A mild steel strap, 95 mm wide and 3 mm thick, runs over a plastic tank on a spray cart and is flat for 340 mm across the top. It will be galvanised after all welding. The foot of the mast's brace stands on it, and the strap alone is too soft for that. Design what goes between.

Take the strap's top face and its middle as datum. The brace ends in a pin 42 mm up and 15 mm behind the middle, between two 4 mm plates, 17 mm either side of the cart's centre plane. Their feet reach from 33 mm behind the strap's middle to 27 mm ahead of it and need a flat floor. The brace rises forward at 51°.

It pushes or pulls with 360 N. Assume the strap is held only at the ends of its flat. Hands reach here when the tank is filled. 60 a year.

The brace's vertical share is 360 × sin 51° = 280 N in the middle of a 340 mm span, or 24 N m. The strap alone has a section modulus of 142 mm³ and would see about 170 MPa, and it would dent the tank.

I fold a channel from 3 mm mild steel, 95 mm wide like the strap, with both edges turned up 30 mm. Its modulus is about 1,430 mm³ across the vent hole in its floor, so the stress falls to 17 MPa. It is 320 mm long, nearly the whole flat, and so spreads the push over the tank.

The edges stand fore and aft of the brace's feet and leave a floor of over 80 mm between the bends. The brace rises steeply enough to clear the front edge.

The upturned edges end in 15 mm radii, and cut edges are broken by 0.3 mm, because hands come here. Mild steel welds to the strap and is galvanised with it. Its floor covers about 300 cm² of the strap, and without a vent, moisture shut in between them could burst the joint in the zinc bath. So a 10 mm hole goes through the floor, midway between the brace's two plates, and the weld to the strap runs all round, to keep pickling acid out of the edges. After galvanising the hole is filled with sealant, because little zinc reaches the gap and spray would stand in it.

The model, in CadQuery:

```python
"""Saddle."""

import cadquery as cq

EDGE_BREAK = 0.3  # brushed on to the cut edges, where a hand meets them
STRAP_W = 95
STRAP_T = 3
SADDLE_L, SADDLE_H = 320, 30
VENT_D = 10  # vents the gap between saddle and strap in the zinc bath; filled with sealant afterwards

# bent sheet: inside radius STRAP_T, outside radius 2 * STRAP_T
inside = (
    cq.Workplane("XY", origin=(0, 0, STRAP_T))
    .box(STRAP_W - 2 * STRAP_T, SADDLE_L, SADDLE_H, centered=(True, True, False))
    .edges("|Y and <Z")
    .fillet(STRAP_T)
)
saddle = (
    cq.Workplane("XY")
    .box(STRAP_W, SADDLE_L, SADDLE_H, centered=(True, True, False))
    .edges("|Y and <Z")
    .fillet(2 * STRAP_T)
    .cut(inside)
)
saddle = saddle.edges("|X and >Z").fillet(15)

# the cut edges on both faces of the sheet, without the short ones across its thickness and the bend lines
saddle = (
    saddle.edges("(not |Y) or >Z")
    .filter(lambda edge: edge.Length() > STRAP_T + 0.001)
    .chamfer(EDGE_BREAK)
)

# through the floor, midway between the brace's plates
saddle = saddle.cut(cq.Workplane("XY").circle(VENT_D / 2).extrude(2 * STRAP_T, both=True))

result = saddle
```
